Design the pulley that turns the belt round at the undriven end of a linear axis.

- Belt: 75 wide, with teeth 5 high on its inner side. Its runs must stay parallel to those of a drive pulley 137.2 across the tips.
- The belt must not wander off, and no other part guides it here.
- Bearings: two of 80 outside diameter, 21 wide, whose inner faces stand 13 from the pulley's middle. They turn with the pulley, on a fixed axle, and are kept in by 80 mm circlips.
- Room: a chamber 87 wide, and 75 from the axis to its floor.
- Load: 14,000 N from the belt at up to 680 rpm, from -10 to 60 °C. The bearing fit must stay tight throughout.
- 300 a year.

The outer rings turn against a load that stands still, so a loose fit would creep. That settles the material. An aluminium pulley would outgrow the rings by 80 x 11e-6 x 40 = 0.035 mm at 60 °C, nearly all of a 0.04 fit. C45 grows with them. The cost is a pulley of about 5 kg.

The idler needs no teeth, as it drives nothing. The tips of the belt's teeth run on a plain tread of 137.2 - 2 x 5 = 127.2, which keeps both runs parallel. The tread is 77 wide between rims 146 across, whose inner faces open by 12 degrees to lead the belt back. At 84 overall it clears the chamber by 1.5 a side.

The bore is 79.96 right through, with a circlip groove outside each bearing. Tread, bore and grooves are turned in one chucking, so that they run true to each other.

CAD program (build123d, mm):

```python
"""Idler pulley. The tips of the belt's teeth run on a plain tread between two rims. It is steel, so that its fit on the bearings holds when warm."""

import math
from build123d import *

lead_in = 0.5
tooth_h = 5
pulley_r = 68.6  # over the tips; the cords run on a pitch circle of 140.06
tread_r = pulley_r - tooth_h  # the tips of the belt's teeth bear here; the drive pulley's gaps have no backlash
pulley_w = 77
bore_bevel = 1
rim_d, rim_t, rim_flare, rim_flare_d = 146, 3.5, 12, 133  # both pulleys guide the belt between rims, which open by 12 degrees
rim_tip = rim_t - (rim_d - rim_flare_d) / 2 * math.tan(math.radians(rim_flare))
idler_w = pulley_w + 2 * rim_t
CLIPS = {35: (33, 1.5, 1.6, 3.9), 80: (83.5, 2.5, 2.65, 7), 100: (103.5, 3, 3.15, 8.4)}
idler_bearing, idler_bearing_y = (35, 80, 21, 49, 68), 13  # 6307
idler_seat_d = idler_bearing[1] - 0.04  # P7: the warmed steel pulley shrinks onto the outer rings, which takes 0.02 of their C4 play


def outline(corners):
    """A sketch through corners (u, v) or (u, v, radius)."""
    with BuildSketch() as sketch:
        Polygon(*[c[:2] for c in corners], align=None)
        for radius in sorted({c[2] for c in corners if len(c) > 2}):
            spots = [c[:2] for c in corners if radius in c[2:]]
            fillet([v for v in sketch.vertices() if any(math.dist((v.X, v.Y), s) < 1e-4 for s in spots)], radius)
    return sketch.sketch


def turned(corners):
    """The half section of a turned piece, from corners (radius, z) or (radius, z, fillet)."""
    return Plane.XZ * outline(corners)


def clip_groove(size, seat_r, z, way):
    """The corners of a circlip groove that begins at z, in rising order."""
    low, high = sorted((z, z + way * CLIPS[size][2]))
    return [(seat_r, low), (CLIPS[size][0] / 2, low), (CLIPS[size][0] / 2, high), (seat_r, high)]


idler_clip_y = idler_bearing_y + idler_bearing[2]

end, bore_r, rim_r = idler_w / 2, idler_seat_d / 2, rim_d / 2
half = [(bore_r, end - bore_bevel), (bore_r + bore_bevel, end), (rim_r - lead_in, end), (rim_r, end - lead_in), (rim_r, end - rim_tip), (rim_flare_d / 2, end - rim_t), (tread_r, end - rim_t)]
with BuildPart() as pulley:
    revolve(turned([*[(r, -z) for r, z in half], *half[::-1], *clip_groove(80, bore_r, idler_clip_y, 1)[::-1], *clip_groove(80, bore_r, -idler_clip_y, -1)[::-1]]), Axis.Z)

result = pulley.part
```
